The saddle ends the sounding length of a resonator guitar's six strings and passes their shaking to the wooden biscuit below.
- Foot: a slot in the biscuit, 3.1 mm wide and 2.5 mm deep, running right across its 60 mm. The slot's floor is the datum.
- Strings, bass to treble: 1.37, 1.07, 0.81, 0.64, 0.41 and 0.30 mm, evenly spread over 55 mm.
- At the face toward the neck, their undersides follow the fingerboard's 305 mm radius: 10.5 mm up in the middle, 9.7 mm at the outer bass string and 8.8 mm at the outer treble string.
- Behind the saddle the strings fall about 5 degrees toward the tail.
- Together they press with up to 104 N.
- A hand rest's roof is 17 mm up.
- No string may buzz or slip sideways.

The strings must stop at one sharp line, so the top falls 5 degrees toward the tail, as they do. They then leave cleanly at the front face.

I use maple strip, 3 mm thick, which leaves 0.1 mm for glue in the slot. At 59 mm long it gives 2 mm beyond each outer string and stays within the biscuit.

The crown is cut on an angle plate at R305, with its summit 5.3 mm toward the bass side. That tilts the row by 1 degree and gives the bass string its extra millimetre. The crown stands 0.7 mm above the notch floors. Each notch is its string's gauge plus 0.1 mm, wide enough not to pinch and close enough to hold the string in place. A slitting saw cuts them square, the finest 0.4 mm wide.

The model, in FreeCAD:

```python
"""Saddle.

x runs toward the treble side, y up from the floor of the biscuit's slot, z toward the tail.
BISCUIT_Z, SADDLE_FOOT and SADDLE_Z are heights above the guitar's top.
"""

from math import radians, sin, sqrt

import FreeCAD as App
import Part
from FreeCAD import Vector

SADDLE_T = 3
WELL_DEPTH = 22
CONE_H = 26
BISCUIT_T = 9
SADDLE_L, SADDLE_SLOT, SADDLE_Z = 59, 2.5, 21
SADDLE_TILT, SADDLE_SLOPE = 1, 5  # at pitch the strings clear fret 12 by 2.8 (bass) to 2.3 (treble); the notches fall toward the tail
BISCUIT_Z = CONE_H - WELL_DEPTH
BOARD_R = 305
GAUGES = (1.37, 1.07, 0.81, 0.64, 0.41, 0.3)
SADDLE_SPREAD = 55
NOTCH, NOTCH_PLAY = 0.7, 0.1  # depth of a string's notch in nut and saddle, and its width over the gauge


def drop(x):
    """How far the fingerboard's radius falls away at x."""
    return BOARD_R - sqrt(BOARD_R**2 - x * x)


def spread(width):
    return [width * (k / 5 - 0.5) for k in range(6)]


def notches(width, shift=0.0):
    """Place, floor and width of each string's notch, in a crown whose summit lies so far toward the bass side."""
    return [(x, drop(shift) - drop(x + shift), gauge + NOTCH_PLAY) for x, gauge in zip(spread(width), GAUGES)]


SADDLE_FOOT = BISCUIT_Z + BISCUIT_T - SADDLE_SLOT
SADDLE_SHIFT = BOARD_R * sin(radians(SADDLE_TILT))
SADDLE_TOP = App.Placement(
    Vector(0, SADDLE_Z - SADDLE_FOOT, -SADDLE_T / 2),
    App.Rotation(Vector(1, 0, 0), SADDLE_SLOPE),
)  # the strings stop at the front face
SADDLE_NOTCHES = notches(SADDLE_SPREAD, SADDLE_SHIFT)


def crown_height(x):
    return NOTCH + drop(SADDLE_SHIFT) - drop(x + SADDLE_SHIFT)


def saddle_crown():
    half = SADDLE_L / 2
    z = -2 * SADDLE_T
    bass = Vector(-half, crown_height(-half), z)
    treble = Vector(half, crown_height(half), z)
    sides = Part.makePolygon([bass, Vector(-half, -SADDLE_Z, z), Vector(half, -SADDLE_Z, z), treble])
    arc = Part.Arc(treble, Vector(0, crown_height(0), z), bass).toShape()
    crown = Part.Face(Part.Wire(sides.Edges + [arc])).extrude(Vector(0, 0, 4 * SADDLE_T))
    crown.Placement = SADDLE_TOP
    return crown


saddle = Part.makeBox(
    SADDLE_L + 1, SADDLE_Z, SADDLE_T, Vector(-(SADDLE_L + 1) / 2, 0, -SADDLE_T / 2)
).common(saddle_crown())

# the strings' notches, which are square as the saw leaves them
for x, floor, width in SADDLE_NOTCHES:
    notch = Part.makeBox(width, 3 * NOTCH, 4 * SADDLE_T, Vector(x - width / 2, floor, -2 * SADDLE_T))
    notch.Placement = SADDLE_TOP
    saddle = saddle.cut(notch)

result = saddle
Part.show(result)
```
